Between a drone's leaning leg and its spray tank there is a gap to be bridged. The leg is a 20 mm tube; the tank's threaded boss has its face parallel to the leg, 22.5 mm inboard of the leg's axis, in a groove 32 mm wide. A 6 mm shoulder screw with a 10 mm head comes from outboard, square through the leg's axis, and its shoulder stops on the boss. Parallel to that screw, 17 mm to one side of the leg's axis, an M3 bolt joins two rung strips, 14 mm wide with inner faces 7.5 mm apart, which must be held too. A full tank with battery weighs 305 N on four such points, so a 3 g landing brings 229 N to each. The yearly need is 8,000, for use in wet fields.

The screw and the leg carry the weight; this part has to keep the tank's face at its distance and stop it from rocking. So it has a flat pad, 23 x 22 mm, exactly 22.5 mm from the leg's axis, which fits the groove with room at both sides. The pad is 3 mm thick, and two ribs and an 11 mm boss round the screw back it.

A boss on the outboard side gives the head a flat seat, 12.5 mm from the axis. Between the two faces lie 35 mm, the length of the screw's shoulder. The screw therefore tightens against the tank's boss and doesn't crush the hollow leg.

The rest is a slit ring, 25 mm long, with two ears that fill the 7.5 mm between the rung strips. Their bolt also clamps the ring on the leg. It is moulded in glass-filled nylon, parted at mid height, and one slide forms the pad's face and the screw's holes.

CAD program (CadQuery, mm):

```python
"""Tank hanger."""

import math
import cadquery as cq

DRAFT, FINE_DRAFT = 1, 0.6
PIVOT_D = 6
LEG_D = 20
RING_D = 24.6
RING_L = 25
EAR_Y = 17
EAR_H = 3.75
RUNG_W = 14
TANK_FLANK = 17.5
TANK_SCOOP = 6.5
BOSSES = {4: (9, 12, 0.8, 10), 5: (18, 30, 1.5, 13)}  # blind spin-weld bosses by thread: shank, flange, its thickness, length


def tan(angle):
    return math.tan(math.radians(angle))


def turned(points):
    """A body of revolution about the Z axis, from (radius, height) corners."""
    return cq.Workplane("XZ").polyline(points).close().revolve(360, (0, 0, 0), (0, 1, 0))


def pin(d, start, end):
    """A round boss or core of diameter d along the X axis."""
    return cq.Workplane("YZ", origin=(start, 0, 0)).circle(d / 2).extrude(end - start)


def oblong(u0, u1, v0, v1, z=0):
    return cq.Workplane("XY", origin=(0, 0, z)).center((u0 + u1) / 2, (v0 + v1) / 2).rect(u1 - u0, v1 - v0)


def leg_ring():
    """A slit ring with two ears, which the rung's bolt draws shut."""
    half = RING_L / 2
    end_r = RING_D / 2 - half * tan(DRAFT)
    ring = turned([(0, -half), (end_r, -half), (RING_D / 2, 0), (end_r, half), (0, half)])
    ears = oblong(-EAR_H, EAR_H, 9, EAR_Y + 5.5).extrude(RUNG_W / 2, both=True, taper=FINE_DRAFT)
    bore = turned([
        (0, -half),
        (LEG_D / 2 + 0.6, -half),
        (LEG_D / 2 + 0.12, 0.5 - half),
        (LEG_D / 2, 0),
        (LEG_D / 2 + 0.12, half - 0.5),
        (LEG_D / 2 + 0.6, half),
        (0, half),
    ])
    slit = oblong(-0.85, 0.85, 5, 30, z=-half).extrude(half, taper=FINE_DRAFT)
    bolt = cq.Workplane("YZ").center(EAR_Y, 0).circle(3.4 / 2).extrude(5, both=True)
    return ring.union(ears).cut(bore).cut(slit).cut(slit.mirror("XY")).cut(bolt)


PAD_X, HANGER_FACE = TANK_FLANK + TANK_SCOOP - BOSSES[5][2], RING_D / 2 + 0.2


def make_tank_hanger():
    part = leg_ring()
    part = part.union(oblong(-PAD_X - 1, 3 - PAD_X, -11.5, 11.5).extrude(11, both=True, taper=FINE_DRAFT))
    for y in (-8.5, 8.5):
        part = part.union(oblong(1 - PAD_X, -7.2, y - 1.2, y + 1.2).extrude(10, both=True, taper=FINE_DRAFT))
    part = part.union(pin(11, 1 - PAD_X, -10.5))
    part = part.union(pin(10.5, 10.5, HANGER_FACE))
    part = part.cut(cq.Workplane("YZ", origin=(-PAD_X, 0, 0)).rect(40, 40).extrude(-5))
    return part.cut(pin(PIVOT_D + 0.2, -30, 30))


result = make_tank_hanger()
```
